Between a servo actuator's motor tube and rear housing sits a block that takes the screw's thrust.

Datum: tube's end face on the axis, z rearward.

- Tube, 110 mm square with corners notched to ±42 for the tie rods, and housing, 112 mm square with corners cut 7 mm: faces at z 0 and 59, bores 100 mm, at least 8.5 mm deep, sealed by 96 × 2 O-rings. M6 tie rods at ±47.5; M5 screws at ±46.
- Two bearings, 52 × 15 mm, z 24 to 54. A 73.4 mm retainer with six M4 screws at radius 33 must press only on them.
- Brake: face z 67, 43.94 mm pilot, four M4 at radius 31.
- 58 mm rotor hub ahead of the bearings, reached from both sides at z 13 through M16 × 1.5 ports.
- Leads at radius 42.5, top and bottom; M4 earth screw beside.
- M12 inserts, z 33, ±26: near side and top.
- Thrust 8.1 kN rearward, 14 kN peak. IP65.
- 300 a year.

Rotor and tube must share one axis, so the front pilot, 99.94 mm, and the bearing seat are cut in one set-up. The rear pilot only places the housing and is 99.75 mm. Both have an O-ring groove.

Thrust pushes the bearings rearward onto a shoulder between 52 and 44 mm diameter. Its 603 mm² see 23 MPa at the 14 kN peak, with 13 mm of metal behind, so aluminium 6061 is enough. The 44 mm bore runs on to centre the brake.

The seat starts at z 24.5, half a millimetre behind the bearings' front face. They stand proud, and the retainer presses on them alone. Ahead of it a 74 mm bore gives the retainer and the rotor hub room.

It is milled from a block: each end, then the flanks and top for the M16 ports and M12 threads. Two 8 mm holes take the leads through, inside the O-rings.

The model, in CadQuery:

```python
"""Bearing block. Z runs rearward, with the tube's end face (the brief's z 0) at Z = 558; -X is the near side and +Y the top."""

from math import cos, radians, sin, tan
import cadquery as cq

RING_DEPTH = 1.6
RING_GROOVE = 2.7
BLOCK_X = 558
REAR_X = 617
BODY_W, BODY_CORNER, TIE_AT, REAR_SCREW_AT = 112, 7, 47.5, 46
OVERRIDE_X, OVERRIDE_D, INSERT_X, INSERT_Y = 571, 16, 591, 26
SEAT_D = 100
SPIGOT_PLAY = 0.06
BLOCK_SPIGOT = 8
THRUST_BEARING = (20, 52, 15)
THRUST_PROUD = 0.5  # the thrust pair stands proud of its seat, so that the retainer, its screws drawn to 1 N m, bears on the outer rings alone
THRUST_X = 582
BLOCK_ROOM_D = 74
BLOCK_SHOULDER_D = 44
RETAINER_SCREW_R = 33
WIRE_R, WIRE_WAYS, WIRE_HOLE_D = 42.5, (-90, 90), 8
BRAKE_X = REAR_X + BLOCK_SPIGOT
BRAKE_SCREW_R = 31
EARTH_R, EARTH_WAY = 42, -64  # the housing's earth screw, on a bare spot of the bearing block beside the brake


def polar(r, angle):
    return r * cos(radians(angle)), r * sin(radians(angle))


def square(x, y):
    return [(a * x, b * y) for a in (-1, 1) for b in (-1, 1)]


def turned(points):
    """The piece turned about Z from its half section (r, z)."""
    return cq.Workplane("XZ").polyline(points).close().revolve(360, (0, 0, 0), (0, 1, 0))


COARSE = {4: 0.7, 5: 0.8, 6: 1, 12: 1.75}
DRILL_POINT = 140
UP = (0, 0, 1)
DOWN = (0, 0, -1)
PLUS_X = (1, 0, 0)
MINUS_Y = (0, -1, 0)


def drill_size(d):
    return round(d * 20) / 20 if d <= 13 else round(d * 4) / 4


def tapped(at, way, thread, depth, run=None, seat=()):
    """What a tapped hole takes away: counterbore (diameter, depth), thread and drill."""
    d, pitch = thread if isinstance(thread, tuple) else (thread, COARSE[thread])
    r, core = d / 2, drill_size(d - pitch) / 2
    run = run or depth + 2.5 * pitch
    points = [(0, 0)]
    if seat:
        points += [(seat[0] / 2, 0), (seat[0] / 2, seat[1]), (r, seat[1])]
    else:
        points += [(r, 0)]
    points += [(r, depth), (core, depth), (core, run), (0, run + core / tan(radians(DRILL_POINT / 2)))]
    return turned(points).val().moved(cq.Location(cq.Plane(at, normal=way)))


SPIGOT_D, COVER_SPIGOT_D = SEAT_D - SPIGOT_PLAY, SEAT_D - 0.25
SPIGOT_GROOVE_D = SEAT_D - 2 * RING_DEPTH
SPIGOT_GROOVE_AT = 1.5


def spigot(face, length, d=SPIGOT_D):
    """A pilot with a lead-in and an O-ring groove; a negative length points to the front."""
    s, r, root = (1 if length > 0 else -1), d / 2, SPIGOT_GROOVE_D / 2
    a, b, end = face + s * SPIGOT_GROOVE_AT, face + s * (SPIGOT_GROOVE_AT + RING_GROOVE), face + length
    return turned([(0, face), (r, face), (r, a), (root, a), (root, b), (r, b), (r, end - s * 0.5), (r - 0.5, end), (0, end)])


THRUST_END, BLOCK_FLOOR_X = THRUST_X + 2 * THRUST_BEARING[2], THRUST_X + THRUST_PROUD
BLOCK_FRONT = BLOCK_X - BLOCK_SPIGOT
RETAINER_SCREWS = [polar(RETAINER_SCREW_R, a) for a in range(30, 360, 60)]
BRAKE_SCREWS = [polar(BRAKE_SCREW_R, a) for a in range(45, 360, 90)]
OVERRIDE_HOLES = [tapped((s * BODY_W / 2, 0, OVERRIDE_X), (-s, 0, 0), (OVERRIDE_D, 1.5), 12, run=23) for s in (-1, 1)]
INSERT_HOLES = [tapped((-BODY_W / 2, s * INSERT_Y, INSERT_X), PLUS_X, 12, 13, seat=(14, 1)) for s in (-1, 1)]
INSERT_HOLES += [tapped((s * INSERT_Y, BODY_W / 2, INSERT_X), MINUS_Y, 12, 13, seat=(14, 1)) for s in (-1, 1)]
EARTH_THREAD = tapped((*polar(EARTH_R, EARTH_WAY), BRAKE_X), DOWN, 4, 9)
TAPPED_HOLES = OVERRIDE_HOLES + INSERT_HOLES + [
    *[tapped((*at, BLOCK_X), UP, 6, 13) for at in square(TIE_AT, TIE_AT)],
    *[tapped((*at, BLOCK_FLOOR_X), UP, 4, 8) for at in RETAINER_SCREWS],
    *[tapped((*at, REAR_X), DOWN, 5, 18) for at in square(REAR_SCREW_AT, REAR_SCREW_AT)],
    *[tapped((*at, BRAKE_X), DOWN, 4, 13) for at in BRAKE_SCREWS],
    EARTH_THREAD,
]

# The room, the thrust bearings' seat and the shoulder behind them
room_r, seat_r, shoulder_r = BLOCK_ROOM_D / 2, THRUST_BEARING[1] / 2, BLOCK_SHOULDER_D / 2
bore = turned([
    (0, BLOCK_FRONT),
    (room_r + 0.5, BLOCK_FRONT),
    (room_r, BLOCK_FRONT + 0.5),
    (room_r, BLOCK_FLOOR_X),
    (seat_r + 0.5, BLOCK_FLOOR_X),
    (seat_r, BLOCK_FLOOR_X + 0.5),
    (seat_r, THRUST_END),
    (shoulder_r, THRUST_END),
    (shoulder_r, BRAKE_X),
    (0, BRAKE_X),
])

wire_holes = (
    cq.Workplane("XY", origin=(0, 0, BLOCK_FRONT))
    .pushPoints([polar(WIRE_R, a) for a in WIRE_WAYS])
    .circle(WIRE_HOLE_D / 2)
    .extrude(BRAKE_X - BLOCK_FRONT)
)

block = (
    cq.Workplane("XY", origin=(0, 0, BLOCK_X))
    .rect(BODY_W, BODY_W)
    .extrude(REAR_X - BLOCK_X)
    .edges("|Z")
    .chamfer(BODY_CORNER)
    .union(spigot(BLOCK_X, -BLOCK_SPIGOT))
    .union(spigot(REAR_X, BLOCK_SPIGOT, COVER_SPIGOT_D))
    .cut(bore)
    .cut(wire_holes)
)
for hole in TAPPED_HOLES:
    block = block.cut(cq.Workplane(obj=hole))

result = block
```
